This sleeve joins a 1/2 in tube to a valve body. It is butt welded to the tube, and a nut pulls its other end against an O-ring in the body. 20,000 are needed a year.

Distances are from the sealing plane; diameters share one axis.

- O-ring track: 10.8 to 16.0 mm diameter, at 0. Nothing may enter the body.
- Nut, fitted from the weld end: thread minor diameter 20.85 mm; back hole 15.5 mm with a 0.2 mm edge break. It pulls toward the sealing plane.
- Tube: 12.7 mm outside, 9.04 mm bore, dual-certified 316/316L; good for 39.4 MPa up to 149 °C and 38.0 MPa at 204 °C by ASME B31.3. The sleeve may not be weaker.
- Weld: no more than 46 mm from the plane, with 20 mm of straight 12.7 mm diameter before it for the weld head.
- Load: 385 bar up to 149 °C, giving 7.7 kN on the nut, and 370 bar at 204 °C; -23 to 204 °C.
- Media: inert gases, dry air, water, vacuum. No pockets.

The nut has to pull on something that still passes its thread, so the sleeve ends in a 20.0 mm flange, 0.43 mm clear a side. At 5 mm thick, it carries 7.7 kN in shear at 32 MPa. Its front is flat from 9.4 to 19.6 mm, which covers the O-ring's track.

Behind it, a 15.2 mm shank centres the nut's hole within 0.15 mm a side. A 0.3 mm root radius clears the hole's edge break when the nut is centred.

The stub matches the tube at 12.7 mm and is 24.4 mm long, of which 23.5 mm is straight for the weld head. Total length is 41.1 mm. A straight 9.1 mm bore leaves no pocket and a 1.8 mm wall.

The material is 316L bar, also certified as 316. At the least wall of 1.75 mm it holds 42.5 MPa up to 149 °C and 41.0 MPa at 204 °C, more than the tube. It is turned and reamed from bar, then gripped by the shank to finish the sealing face, and passivated.

The model, in OpenSCAD:

```openscad
// Gland.

$fn = 96;

LENGTH = 41.1;
FLANGE_D = 20.0;      // passes the 7/8 in thread of the 1/2 in O-ring face seal nut
FLANGE_T = 5.0;
SHANK_D = 15.2;       // centres in that nut's 15.5 back hole
STUB_D = 12.7;        // weld end for seamless ASTM A269 tube, 1/2 x 0.072 in, dual-certified TP316/316L
STUB_L = 24.4;
BORE_D = 9.1;         // meets that tube's 9.04 bore; straight through
FLANGE_ROOT_R = 0.3;  // clears an edge break of 0.2 on that hole
STUB_ROOT_R = 0.8;
FLANGE_EDGE = 0.2;    // edge breaks, all at 45 degrees
SHANK_EDGE = 0.3;
STUB_EDGE = 0.1;      // only deburred, for a square butt weld
BORE_EDGE = 0.15;     // both mouths
STEP = LENGTH - STUB_L;

// The fillet of radius r in the root at diameter d, z from the sealing face,
// from the shoulder up to the cylinder.
function root(d, z, r, n = $fn / 4) = [
    for (i = [0 : n])
        let (a = 270 - 90 * i / n)
        [d / 2 + r + r * cos(a), z + r + r * sin(a)]
];

// Half section: flange, shank and weld stub round the bore
module wall() {
    polygon(concat(
        [
            [BORE_D / 2 + BORE_EDGE, 0],
            [FLANGE_D / 2 - FLANGE_EDGE, 0],
            [FLANGE_D / 2, FLANGE_EDGE],
            [FLANGE_D / 2, FLANGE_T - FLANGE_EDGE],
            [FLANGE_D / 2 - FLANGE_EDGE, FLANGE_T]
        ],
        // Root of the nut's shoulder
        root(SHANK_D, FLANGE_T, FLANGE_ROOT_R),
        [
            [SHANK_D / 2, STEP - SHANK_EDGE],
            [SHANK_D / 2 - SHANK_EDGE, STEP]
        ],
        // Root of the stub
        root(STUB_D, STEP, STUB_ROOT_R),
        [
            [STUB_D / 2, LENGTH - STUB_EDGE],
            [STUB_D / 2 - STUB_EDGE, LENGTH],
            [BORE_D / 2 + BORE_EDGE, LENGTH],
            [BORE_D / 2, LENGTH - BORE_EDGE],
            [BORE_D / 2, BORE_EDGE]
        ]
    ));
}

// The sealing face at z = 0 is flat, for the body's AS568-111 O-ring
module gland() {
    rotate_extrude() wall();
}

gland();
```
